Each side of a hospital robot has a triangular signal lamp in a black frame. A yellow line of light should run round the lamp, so that people see the robot from the side in a dim corridor.

- Frame: a triangle with corners at (−72, −24), (−10, −56) and (102, 122) mm. Its recess lies 7 mm inside these sides, is 5 mm deep and has 2.5 mm corner radii.
- Lamp: the same triangle, 11.7 mm inside the frame's sides, 4 mm thick. It stands on the recess's floor and gives light at its edges.
- The other side of the robot has the mirror image.
- The recess stands upright on the robot's side, and the band is glued into it.
- Nothing may stand proud of the frame, where trolleys brush past.
- Wiped daily with disinfectant.
- 400 a year.

The line of light has to fill the gap between lamp and frame, so the part is a closed triangular band that takes light in at its inner edge and shows it on its face. Clear acrylic would leave that face dark: light that enters by the edge meets the plain faces at 48 degrees or more from their normal, past the critical angle of 42, and is thrown back until it ends in the black frame. The sheet is therefore translucent yellow acrylic, which scatters the light out through the face.

A laser leaves the edges smooth enough to let the light in without polishing, but it also leaves them under stress, and disinfectant with alcohol would soon craze them. So the cut bands are annealed at 80 °C for four hours and cooled slowly in the oven, before they are glued in.

The band runs from 7.3 to 11.5 mm inside the frame's sides. That makes it 4.2 mm wide, with 0.3 mm of room to the frame and 0.2 mm to the lamp: it drops in, yet stays close to the source.

It is cut from 4 mm sheet, as thick as the lamp, so the whole edge of the lamp feeds it. In the 5 mm recess its face lies 1 mm below the frame, out of reach of passing trolleys.

Both faces are plain, without step or chamfer. The same piece turned over therefore fits the mirrored side, and one program serves all 400.

The part in CadQuery (millimetres):

```python
"""Lamp lens."""

import cadquery as cq

LAMP = [(-62, 700), (0, 668), (112, 846)]
LAMP_RIM = 7
LAMP_LEAD = (10, 724)


def lamp_prism(inset, z, height):
    return (
        cq.Workplane("XY", origin=(0, 0, z))
        .polyline([(y - LAMP_LEAD[0], h - LAMP_LEAD[1]) for y, h in LAMP])
        .close()
        .offset2D(-inset, "intersection")
        .extrude(height)
        .edges("|Z")
        .fillet(max(6 - inset / 2, 1))
    )


def make_lamp_lens():
    """A yellow light guide round the lamp; it is turned over for the other side."""
    return lamp_prism(LAMP_RIM + 0.3, -2, 4).cut(lamp_prism(LAMP_RIM + 4.5, -2, 4))


result = make_lamp_lens()
```
